- Job: the lower grip of a powder extinguisher. It carries the unit; a lever above is squeezed against it.
- Datum: the cylinder neck's top face and axis; x points along the grip.
- Valve body: ears 15.5 mm wide with a 4 mm rivet at x -15, z 37.5. A deck, 28 mm wide, has its top at z 30.1 and ends at x 17. A tail, 13 mm wide, reaches x 26 with its underside at z 26.5.
- The lever straddles this part, 21.4 mm wide inside.
- A 4 mm locking pin crosses both at x 9, z 45.
- A tamper seal's lock, 6.6 x 10 mm, rests in it near x 30, with a 2 mm tail hanging down. The seal's 1.5 mm cord runs through the pin's ring and comes up through the web to the lock, beside the tail.
- The cylinder's top is at z -31 below x 65; fingers must fit between.
- Loads: 140 N up at x 60, or 200 N at x 65 with the lever locked. Damp air.
- 200,000 a year.

A channel that opens upward gives smooth edges to the fingers and two cheeks for rivet and pin. I form it from 2 mm S355 strip and powder coat it. It is 20.4 mm wide outside, between ears and lever, with rounded edges and a closed tip.

One rivet alone would let it swing, so the cheeks stand on the deck and the web hooks under the tail with 0.6 mm of play. Lifting 140 N then loads the tail with about 270 N and the rivet with 130 N. A squeeze on the locked lever bends it most: 200 x 47 = 9.4 N·m at x 18, where the web starts. Two cheeks nearly 16 mm deep then see about 56 MPa.

The grip slopes down by 16.5 degrees and leaves about 48 mm for fingers at x 65. Eyes of 4.5 mm for rivet and pin are pierced after forming, so they line up. Holes pass the seal's tail and cord, 3.5 mm together in 4 mm, and drain the tip.

CAD program (CadQuery, mm):

```python
"""Handle."""

from math import cos, radians, sin, tan
import cadquery as cq

DRAFT = 3
DECK_X1 = 17
DECK_Z1 = 30.5
TAIL_Z = 26.5
HOOK_PLAY = 0.6
PIVOT_X, PIVOT_Z, PIN_X, PIN_Z = -15, 37.5, 9, 45
EYE_D = 4.5
SHEET, EDGE_R, COAT = 2, 3.5, 0.08
LEVER_W = 25.4
HANDLE_W, HANDLE_KINK_X, DRAIN_D = 20.4, 42, 3
HANDLE_GRIP_L, HANDLE_SLOPE, HANDLE_TIP_L, HANDLE_TIP_SLOPE = 65, 16.5, 5, 30
HANDLE_RIM = [(-21.5, 44), (-9, 44), (3, 51.5), (12, 51.5), (18.5, 45.5), (33, 40), (104, 18.5), (117, 12.5), (130, 1)]
SEAL_HOLE_X, SEAL_HOLE_D = 29.5, 4


def along(start, length, angle):
    """The point at a length and angle from start."""
    return start[0] + length * cos(radians(angle)), start[1] + length * sin(radians(angle))


def slope(angle):
    return tan(radians(angle))


def on_deck(width):
    """Height at which the coated cheeks of a channel of that width meet the deck, which has draft."""
    return DECK_Z1 - (width / 2 - SHEET) * slope(DRAFT) + COAT


WEB_Z = TAIL_Z - HOOK_PLAY
HANDLE_KINK = (HANDLE_KINK_X, WEB_Z - SHEET)
HANDLE_DROOP = along(HANDLE_KINK, HANDLE_GRIP_L, -HANDLE_SLOPE)
HANDLE_TIP = along(HANDLE_DROOP, HANDLE_TIP_L, -HANDLE_TIP_SLOPE)
DRAIN = along(HANDLE_TIP, DRAIN_D, -HANDLE_TIP_SLOPE)
TIP_NORMAL = (slope(HANDLE_TIP_SLOPE), 0, 1)
HANDLE_HOLES = [
    (SEAL_HOLE_D, cq.Plane(origin=(SEAL_HOLE_X, 0, WEB_Z))),
    (DRAIN_D, cq.Plane(origin=(DRAIN[0], 0, DRAIN[1]), normal=TIP_NORMAL)),
]


def outline(points):
    """A face through corners (u, v), or (u, v, radius) where they are round."""
    corners = [p[:2] for p in points]
    face = cq.Sketch().polygon([*corners, corners[0]])
    for u, v, radius in (p for p in points if len(p) == 3):
        face = face.reset().vertices(cq.selectors.NearestToPointSelector((u, v, 0))).fillet(radius)
    return face.reset()


def inner_bend(corner, slope_1, slope_2, inset):
    """The corner between two falling slopes, moved up by inset from both."""
    return along(corner, inset / cos(radians((slope_2 - slope_1) / 2)), 90 - (slope_1 + slope_2) / 2)


def handle_form(inset):
    """A pressed channel with a round, closed tip: its outside, or the room that lies inset within it."""
    kink = inner_bend(HANDLE_KINK, 0, HANDLE_SLOPE, inset)
    droop = inner_bend(HANDLE_DROOP, HANDLE_SLOPE, HANDLE_TIP_SLOPE, inset)
    end = along(along(HANDLE_TIP, 70, -HANDLE_TIP_SLOPE), inset, 90 - HANDLE_TIP_SLOPE)
    side = [(-30, kink[1]), (*kink, 25 + inset), (*droop, 25 + inset), end, (end[0], 60), (-30, 60)]
    width = HANDLE_W - 2 * inset
    tip_plane = cq.Plane(
        origin=(HANDLE_TIP[0], 0, HANDLE_TIP[1]),
        xDir=(1, 0, -slope(HANDLE_TIP_SLOPE)),
        normal=TIP_NORMAL,
    )
    plan = cq.Workplane(tip_plane).center(-150, 0).slot2D(300 + width, width).extrude(150, both=True)
    return (
        cq.Workplane("XZ")
        .placeSketch(outline(side))
        .extrude(HANDLE_W, both=True)
        .intersect(plan)
        .edges("%CIRCLE")
        .edges(">X")
        .fillet(EDGE_R - inset)
    )


def pierce_eyes():
    """Punches for the rivet and the safety pin."""
    return (
        cq.Workplane("XZ")
        .pushPoints([(PIVOT_X, PIVOT_Z), (PIN_X, PIN_Z)])
        .circle(EYE_D / 2)
        .extrude(LEVER_W, both=True)
    )


foot, web = on_deck(HANDLE_W), DECK_X1 + 1
rim = outline([
    (HANDLE_RIM[0][0], foot + 1, 2),
    (PIN_X, foot),
    (web, foot, 1),
    (web, -20),
    (HANDLE_RIM[-1][0], -20),
    *[(*p, 6) for p in HANDLE_RIM[::-1]],
])
handle = (
    handle_form(0)
    .cut(handle_form(SHEET))
    .intersect(cq.Workplane("XZ").placeSketch(rim).extrude(HANDLE_W, both=True))
    .cut(pierce_eyes())
)
for d, place in HANDLE_HOLES:
    handle = handle.cut(cq.Workplane(place).circle(d / 2).extrude(3 * SHEET, both=True))

result = handle
```
